This part ends a thin suction tube and takes the cup. The tube is aluminium, 19.95 mm outside and 15.85 inside, cut square. The cup's fitting has a G1/8 male thread 7.5 mm long, above a 14 mm hexagon that seats on the part's lower face. Vacuum of 0.7 bar passes through and must not leak; the cup can pull with 49 N. The tube dips between loose parts, so nothing here may be wider than it. Cups wear and are changed by hand. The yearly need is 400.

The tube's 15.85 mm bore is far too wide for a G1/8 thread, so the thread gets a solid end of its own. It is turned from 6061, as wide as the tube, with a 0.8 mm chamfer below so that it slides off parts in the pile.

The thread is 10 mm deep for a 7.5 mm fitting, which lets the hexagon seat first, and has 5 mm of wall round it. But a G thread doesn't seal by itself, nor does a bare metal hexagon on a metal face, so without a seal this joint could leak. A nylon sealing ring of 10 x 13.5 x 1 mm therefore goes under the hexagon, a new one with each cup. The flat lower face has room for it, and 6.5 mm of thread still hold the cup, which hangs 1 mm lower for it. Above, a Ø15.75 spigot goes 12 mm up the tube and is glued. The glue also seals, and the 49 N pull makes less than 0.1 MPa in it. The air passes through an 8.8 mm bore in the spigot.

The part in CadQuery (millimetres):

```python
"""Wand tip. z points up the tube; z = 0 is the robot's tool flange, 394 mm above the tube's lower end."""

import math
import cadquery as cq

BOND = 0.05
LEAD = 0.4
WAND_D = 19.95
WAND_BORE = 15.85
WAND_END = -394
TIP = 10
TIP_SPIGOT = 12
G18 = (9.73, 0.907)  # G1/8 thread of cup and fitting


def broken(*corners):
    """A closed outline of (radius, z) corners, with a chamfer at each corner that has a third number."""
    out = []
    for k, (r, z, *size) in enumerate(corners):
        for near in (corners[k - 1], corners[(k + 1) % len(corners)]) if size else ():
            share = size[0] / math.dist((r, z), near[:2])
            out.append((r + (near[0] - r) * share, z + (near[1] - z) * share))
        out += [] if size else [(r, z)]
    return out


def tip_outline():
    """The lower face stays flat for the nylon ring that seals the cup's thread."""
    spigot = (WAND_BORE - 2 * BOND) / 2
    return broken(
        (G18[0] / 2, WAND_END - TIP),
        (WAND_D / 2, WAND_END - TIP, 0.8),
        (WAND_D / 2, WAND_END, LEAD),
        (spigot, WAND_END),
        (spigot, WAND_END + TIP_SPIGOT, 0.6),
        (4.4, WAND_END + TIP_SPIGOT),
        (4.4, WAND_END),
        (G18[0] / 2, WAND_END),
    )


outline = tip_outline()

result = cq.Workplane("XZ").polyline(outline).close().revolve(360, (0, 0, 0), (0, 1, 0))
```
